In our turbomolecular pump's mouth a magnet carrier sits on the axis, and this part holds it there while gas flows past to the blades, which span 50 to 102 mm diameter. Heights count down from a shoulder in the 304 housing: 102 mm opening above, 109 mm bore below. A wave spring (103 to 109 mm) pushes up with 430 N on a face at 6.5 mm. The inlet screen's 102 mm rim stands on the part at 0. The 304 carrier has a 27.96 mm pilot and, above it, an M30 x 0.75 thread whose lower end moves between 4 and 5.5 mm in adjustment; its lock nut bears at 0. The carrier must stay central and can push 160 N axially. The rotor starts at 10.5 mm inside 40 mm diameter, at 8.5 mm outside. High vacuum, no lubricant, 100 °C bake. 600 a year.

The carrier must sit centrally with little in the gas's way. The part is turned from 6061-T6 and its windows are milled. The steel carrier turns dry in its thread, where steel on steel could seize. Aluminium also grows more than the housing, so the 0.07 mm shrink fit tightens by 6.4e-6 x 109 x 80 = 0.06 mm in the bake.

Three spokes, 4 mm wide, cover 3 x 4 x 25 = 300 mm² of the 5,900 mm² between 50 and 100 mm diameter, 5%; their corner radii add a little. They are 6.5 mm deep: a third of 160 N on a 32 mm cantilever gives 53 x 32 / 28 = 61 MPa, against 275 MPa yield.

The hub drops 3 mm below the spokes, 34 mm across to stay inside the rotor's 40 mm. That makes room for a 4 mm long, 28 mm pilot bore under the thread, whose play alone would let the carrier shift. The rim's 100 mm bore leaves a 1 mm ledge for the screen.

The part in OpenSCAD (millimetres):

```openscad
// Spider. z counts up from the hub's underside, 9.5 mm below the housing's shoulder.

$fn = 192;

CARRIER_THREAD = [30, 0.75];
SHRINK = 0.035;
EDGE = 0.5;
CORNER = 5.5;
INLET_R = 51;
BORE_R = 55;
STACK_SPRING = [51.5, 54.5, 2];
CARRIER_R = 14;
SPIDER_R = 54.5;
SPIDER_HUB = 18;
SPIDER_H = 9.5;
SPIDER_PILOT = 4;
SPIDER_RELIEF = [15.2, 1.5];
// heights from the rotor's top outside 40 mm diameter, 8.5 mm below the shoulder
SPIDER_Z = -1;
SPOKES_Z = STACK_SPRING[2];
SPOKES = [90, 210, 330];
eps = 0.01;

function xy(p) = [p[0], p[1]];
function toward(a, b, size) = a + size * (b - a) / norm(b - a);

// Revolves a section of [r, z] points about z; a third number chamfers that corner.
module turned(points) {
    n = len(points);
    rotate_extrude()
        polygon([
            for (i = [0 : n - 1])
                let (p = points[i],
                     before = xy(points[(i + n - 1) % n]),
                     after = xy(points[(i + 1) % n]))
                each len(p) == 3
                    ? [toward(xy(p), before, p[2]), toward(xy(p), after, p[2])]
                    : [p]
        ]);
}

module spider_windows() {
    offset(r = CORNER) offset(delta = -CORNER)
        difference() {
            circle(INLET_R - 1);
            circle(SPIDER_HUB);
            for (angle = SPOKES)
                rotate(angle) translate([-2, -BORE_R]) square([4, BORE_R]);
        }
}

module spider_body() {
    major = CARRIER_THREAD[0] / 2;
    outer = SPIDER_R + SHRINK;
    spokes = SPOKES_Z - SPIDER_Z;
    relief = SPIDER_RELIEF[0];
    thread = SPIDER_PILOT + SPIDER_RELIEF[1];
    turned([
        [CARRIER_R, 0], [SPIDER_HUB - 1, 0], [SPIDER_HUB - 1, spokes],
        [outer, spokes, 0.3], [outer, SPIDER_H, EDGE],
        [major, SPIDER_H], [major, thread], [relief, thread],
        [relief, SPIDER_PILOT], [CARRIER_R, SPIDER_PILOT, 0.3]
    ]);
}

difference() {
    spider_body();
    translate([0, 0, -eps])
        linear_extrude(SPIDER_H + 2 * eps) spider_windows();
}
```
